- Gives a handheld outdoor keypad its eleven keys and keeps water off the circuit board.
- Datum: centre of the lid's underside, z = 0, positive outward. Lid and face film end at z = 3.
- Board: 66 x 146 mm, corners cut by 10 mm, at z = −6. Its switches are 1.5 mm high.
- Lid openings (x, y): 12 mm round at (0, 65), (−23, 20), (0, 20), (23, 20), (0, 0); a bar of 7.6 x 13.6 mm at (−23, 0); a fan of 15.2 x 11.6 mm at (23, 0); triangles 14.6 mm wide, pointing outward, at (0, −28), (±18, −43), (0, −57).
- Lid posts, 6 mm thick: (±27, −60), (±27, −20), (±12, 38). Lamps: (±21, 53).
- Pressed with gloves.
- 600 a year.

Eleven loose keys would need eleven seals, so all of them grow from one rubber sheet. A 1 mm web lies flat against the lid and bends when a key is pressed. It must be bonded to the lid, or rain that gets past a key creeps along the web to the holes for posts and lamps and drips on the board. The glue seals the mat's whole edge and the surround of each of those holes, but stays off the web next to the keys: glued right up to the openings, only the 0.3 mm gap could bend, and the keys would hardly move. A rim 1.4 mm wide reaches down to the board and closes the space round the switches.

The keys are 4 mm high and so stand 1 mm out of the face, enough to feel through a glove. They clear their openings by 0.3 mm all round. Under each, a stud tapering from 3.5 to 3 mm ends 0.3 mm above its switch, so no key is held down by accident.

Holes of 6.4 mm let the posts and lamps through. EPDM stands sun and rain. Compression moulding forms keys, studs and rim together, with the mould parted at the web.

CAD program (CadQuery, mm):

```python
"""Key mat. Its web lies against the lid at z = 0, its rim stands on the board, and a stud under each key presses a switch."""

import math

import cadquery as cq

KEY_BOARD, KEY_BOARD_DROP = (66, 146), 6
KEY_BOARD_HOLES = [(-27, -60), (27, -60), (-27, -20), (27, -20), (-12, 38), (12, 38)]
KEYS = [("round", 0, 65, 0), ("round", -23, 20, 0), ("round", 0, 20, 0), ("round", 23, 20, 0), ("bar", -23, 0, 0), ("round", 0, 0, 0), ("fan", 23, 0, 0),
        ("arrow", 0, -28, 90), ("arrow", -18, -43, 180), ("arrow", 18, -43, 0), ("arrow", 0, -57, 270)]  # shape, x, y, turn
LAMPS = [(-21, 53), (21, 53)]


def key(shape, height):
    sketch = cq.Workplane("XY")
    if shape == "round":
        return sketch.circle(5.7).extrude(height)
    if shape == "bar":
        return sketch.rect(7, 13).extrude(height).edges("|Z").fillet(1.5)
    if shape == "fan":
        top, bottom = 17 / 2, 17 / 2 - 11 / math.tan(math.radians(62))
        sketch = sketch.polyline([(-bottom, -5.5), (bottom, -5.5), (top, 5.5), (-top, 5.5)]).close()
    else:
        sketch = sketch.polygon(3, 2 * 4.8 / math.cos(math.pi / 3))
    return sketch.extrude(height).edges("|Z").fillet(1.8)


def key_board_block(z=0, less=0):
    return (
        cq.Workplane("XY", origin=(0, 0, z))
        .rect(KEY_BOARD[0] - 2 * less, KEY_BOARD[1] - 2 * less)
        .extrude(-KEY_BOARD_DROP)
        .edges("|Z")
        .chamfer(10 - 0.6 * less)
    )


MAT_WEB, KEY_H, SWITCH_H = 1, 4, 1.5

mat = key_board_block().cut(key_board_block(-MAT_WEB, 1.4))

for shape, x, y, turn in KEYS:
    mat = mat.union(key(shape, KEY_H).rotate((0, 0, 0), (0, 0, 1), turn).translate((x, y, 0)))
    stud = cq.Solid.makeCone(
        3.5 / 2, 3 / 2, KEY_BOARD_DROP - MAT_WEB - SWITCH_H - 0.3,
        pnt=cq.Vector(x, y, -MAT_WEB), dir=cq.Vector(0, 0, -1),
    )
    mat = mat.union(cq.Workplane(obj=stud))

holes = cq.Workplane("XY").pushPoints(KEY_BOARD_HOLES + LAMPS).circle(6.4 / 2).extrude(-MAT_WEB)

result = mat.cut(holes)
```
